- Clamps the stem of a precision linear gauge in an aluminium block without denting it. A dented stem would pinch the sliding spindle inside.
- Stem: 15 mm in diameter, 20 mm long, entering from above; the gauge's body stays 5 mm above the block.
- Seat in the block: 17 mm bore, 17 mm deep, open at the top.
- An M4 set screw comes in from the left, 7 mm below the block's top, tightened to 0.4 to 0.5 N m.
- The piece must not drop into the bore when the gauge is taken out for calibration.
- One per stand, 100 stands a year.

At 0.45 N m an M4 screw pushes with roughly 0.45 / (0.2 × 0.004) = 560 N. On the bare stem that would leave a dent. A brass sleeve between them takes the mark and spreads the force round the stem.

Bore and outside follow from stem and seat: 15 mm and 16.96 mm, a wall of about 1 mm. A closed ring would resist closing, so a 1.5 mm slot runs its full length, a quarter turn from the screw. The screw then bears on solid wall.

The sleeve is 14 mm long, which puts the screw at its middle. A flange 18 mm wide and 0.5 mm thick rests on the block's top and stops it falling in. It fits within the 5 mm under the gauge. The collar is turned from free-cutting C360 bar and then slit, with small chamfers at the bore's mouth and the lower edge.

CAD program (CadQuery, mm):

```python
"""Gauge collar."""

import cadquery as cq

SLIP = 0.04  # taken off a shaft that slides in a reamed or bored hole
STEM_D = 15
COLLAR_D, COLLAR_L, COLLAR_FLANGE_D, COLLAR_FLANGE_H, COLLAR_SLOT = 17, 14, 18, 0.5, 1.5


def turned(points):
    """Revolves an outline of (diameter, height) about the Z axis."""
    return (
        cq.Workplane("XZ")
        .polyline([(d / 2, h) for d, h in points])
        .close()
        .revolve(360, (0, 0), (0, 1))
    )


COLLAR_OUTLINE = [(STEM_D, -COLLAR_L), (COLLAR_D - SLIP - 0.6, -COLLAR_L), (COLLAR_D - SLIP, 0.3 - COLLAR_L), (COLLAR_D - SLIP, 0),
                  (COLLAR_FLANGE_D, 0), (COLLAR_FLANGE_D, COLLAR_FLANGE_H), (STEM_D + 0.6, COLLAR_FLANGE_H), (STEM_D, COLLAR_FLANGE_H - 0.3)]

slot = cq.Workplane("XY", origin=(0, 0, -COLLAR_L)).box(
    COLLAR_SLOT, COLLAR_D, COLLAR_L + COLLAR_FLANGE_H, centered=(True, False, False)
)
collar = turned(COLLAR_OUTLINE).cut(slot)

result = collar
```
